Design the stub shaft that drives one end of a sweeping roller. Distances are from the inner face of its inner bearing, outward positive.

Two 6004 bearings (20 × 42 × 12), with a 3 mm ring between them, fill 0 to 27 mm. A belt pulley with a 20 mm bore and a 6 mm keyway follows, from 27 to 49, with the belt's middle at 34. Inboard, the roller's hub has a 25.5 mm bore from −51.5 to −8.5 and takes an 8 mm cross pin at −27. Between hub and bearing the shaft passes a 32 mm slot in a plate.

Bearings and pulley must be held endwise without play, and the pulley must come off for service.

It runs at 600 rpm with up to 20 N m. The belt pulls with 600 N, and bumps push the hub with 500 N. Wet dust reaches the shaft. 100 a year.

Wet dust and bare bearing seats call for stainless steel; 303 cuts well. One-inch bright bar, 25.4 mm, fits the hub as bought, so only the outer end is turned.

There the shaft steps down to 20.01 mm, a light press fit for the bearings. The step is a square shoulder at 0. An M8 screw in the end pulls pulley, bearings and ring against it, so one screw holds everything. With it out the pulley comes off, but its 20 mm bore sits on the same 20.01 mm journal and can be 0.01 mm tight, so it may need a puller. The journal ends at 48.5, half a millimetre inside the pulley, so that the screw's washer clamps the pulley and not the shaft.

A bump in the middle of the hub gives 500 × 30 = 15 N m at the shoulder, or 19 MPa in the 20 mm section. Torque adds 13 MPa of shear.

The key seat is 6 mm wide and 18 long, under the pulley. An 8 mm cross hole at −27 takes the hub's pin.

The part in CadQuery (millimetres):

```python
"""Roller shaft. It lies along z, outward positive, measured from the roller's middle; the brief's zero, the inner bearing's inner face, is at z = 307."""

import cadquery as cq

ROLLER_L = 590
SPINDLE_BAR = 25.4
ROLLER_SHAFT = 20
ROLLER_HUB_X, ROLLER_HUB_L, ROLLER_PIN_X, ROLLER_PIN = ROLLER_L / 2 + 0.5, 40, 280, 8  # the pin joins hub and shaft
ROLLER_BELT_X = 341
BEARING_X = 307
LIGHT_PRESS = 0.01
ROLLER_END, ROLLER_KEY_X, ROLLER_KEY = ROLLER_BELT_X + 14.5, 345, (6, 6, 18)


def key_seat(diameter, width, depth, length, z):
    """In a shaft, toward +x."""
    floor = cq.Plane(origin=(diameter / 2 - depth, 0, z), xDir=(0, 0, 1), normal=(1, 0, 0))
    return cq.Workplane(floor).slot2D(length, width).extrude(depth + 1)


def spindle(end):
    """The end screw draws its square shoulder against the inner rings."""
    r, bar, start = (ROLLER_SHAFT + LIGHT_PRESS) / 2, SPINDLE_BAR / 2, ROLLER_HUB_X - ROLLER_HUB_L
    pin = cq.Workplane("XZ", origin=(0, 0, ROLLER_PIN_X)).circle(ROLLER_PIN / 2).extrude(bar + 1, both=True)
    return (
        cq.Workplane("XZ")
        .polyline([(0, start), (bar - 0.5, start), (bar, start + 0.5), (bar, BEARING_X), (r, BEARING_X), (r, end - 0.5), (r - 0.5, end), (0, end)])
        .close()
        .revolve(360, (0, 0), (0, 1))
        .faces(">Z").workplane().hole(8, 20)
        .faces(">Z").workplane().hole(6.8, 25)
        .cut(pin)
    )


result = spindle(ROLLER_END).cut(key_seat(ROLLER_SHAFT, ROLLER_KEY[0], 3.5, ROLLER_KEY[2], ROLLER_KEY_X))
```
